- Sweep loose powder off the die table of a rotary tablet press, inward and round the hub. Then keep the filled dies covered until the upper punches come down.
- Datum: turret axis and table top. The stainless table has a radius of 142 mm, its hub 82 mm. It turns clockwise from above at up to 95 rpm. Die bores of 10 mm, later 14 mm, lie on a radius of 114.3 mm.
- The feeder's upright downstream face carries the part. It crosses radius 120 mm at point P, 30° off the radial line, inner end downstream.
- Two shoulder screws stand in that face, 14 mm either side of P and 9 mm up. Shoulders: 5.5 mm across, 4 mm long.
- A leaf spring above P rests 18 mm up. Lifted 0.3 mm, it presses down with about 8 N.
- Upper punches stay at least 8 mm up until 28° past P.
- Dry powder for eating; no oil.
- 60 a year.

The part rubs on the table all shift without oil, so I make it of acetal, which slides dry on steel and wears in place of the table. Sixty a year don't pay for a mould; it is milled from a block.

The blade is 58 mm long. It runs from radius 94 mm to just past the table's rim, so it leaves no gap at the outer edge. Its slant pushes powder inward, through the 12 mm left beside the hub.

It must follow the table, so it floats. Upright slots of 5.7 x 7.7 mm let it move 1.1 mm up or down on the screws, and its 3.8 mm thickness leaves 0.2 mm under their heads. At 18.3 mm high it lifts the spring by 0.3 mm. That is also the wear it can take before the spring stops pressing.

A curved tail covers the dies until 28° past P. Its 16 mm width overlaps a 14 mm bore by 1 mm a side. Being 3 mm thick, it stays about 5 mm below the punches. The 4.2 mm corners at its root suit an 8 mm cutter.

CAD program (CadQuery, mm):

```python
"""Scraper. The origin is P at the table top, not the turret axis: x runs along the feeder's face toward the table's rim, y up, z downstream out of that face."""

import math
import cadquery as cq


def sin(angle):
    return math.sin(math.radians(angle))


def cos(angle):
    return math.cos(math.radians(angle))


def polar(r, angle, centre=(0, 0)):
    return centre[0] + r * cos(angle), centre[1] + r * sin(angle)


PITCH_R = 114.3
DIE_TABLE_Z = 1304
LID_Z = 1322
GEAR_MODULE = 1.5
GEAR_TEETH = 38
GEAR_ARC_R = 186
FIRST_GEAR = -44
GEAR_STEP = 2 * math.degrees(math.asin(GEAR_MODULE * GEAR_TEETH / 2 / GEAR_ARC_R))
BLADE_R = 120
BLADE_SPREAD = 62
BLADE_TURN = 60
BLADE_L = 62
BLADE_H = 18
BLADE_SCREW_X = 14
SCRAPER_T = 3.8
LEAF_BITE = 0.3
TAIL_W, TAIL_T, TAIL_END = 16, 3, 200  # the scraper's tail

# The tail is an arc about the die table's axis, from the blade's back face to its end
centre = (-BLADE_R * sin(BLADE_TURN), -BLADE_R * cos(BLADE_TURN))
r0, r1 = PITCH_R - TAIL_W / 2, PITCH_R + TAIL_W / 2
end = FIRST_GEAR - 1.5 * GEAR_STEP - BLADE_SPREAD - BLADE_TURN + 90 - TAIL_END + 360
start0, start1 = (math.degrees(math.asin(-centre[1] / r)) for r in (r0, r1))

tail = (
    cq.Workplane("XZ")
    .moveTo(*polar(r1, start1, centre))
    .threePointArc(polar(r1, (start1 + end) / 2, centre), polar(r1, end, centre))
    .lineTo(*polar(r0, end, centre))
    .threePointArc(polar(r0, (start0 + end) / 2, centre), polar(r0, start0, centre))
    .close()
    .extrude(-TAIL_T)
)

height = LID_Z - DIE_TABLE_Z + LEAF_BITE
result = (
    cq.Workplane("XY")
    .box(BLADE_L - 4, height, SCRAPER_T, centered=False)
    .translate((-BLADE_L / 2, 0, 0))
    .union(tail)
)

# Fillets where the sides of the tail meet the blade
result = (
    result.edges("|Y")
    .edges(
        cq.selectors.BoxSelector(
            (-BLADE_L / 2 + 1, 0, SCRAPER_T - 0.1),
            (BLADE_L / 2 - 5, TAIL_T, SCRAPER_T + 0.1),
        )
    )
    .fillet(4.2)
)

# Screw slots
slots = (
    cq.Workplane("XY")
    .pushPoints([(-BLADE_SCREW_X, BLADE_H / 2), (BLADE_SCREW_X, BLADE_H / 2)])
    .slot2D(2 + 2 * 2.85, 2 * 2.85, 90)
    .extrude(SCRAPER_T)
)
result = result.cut(slots)
```
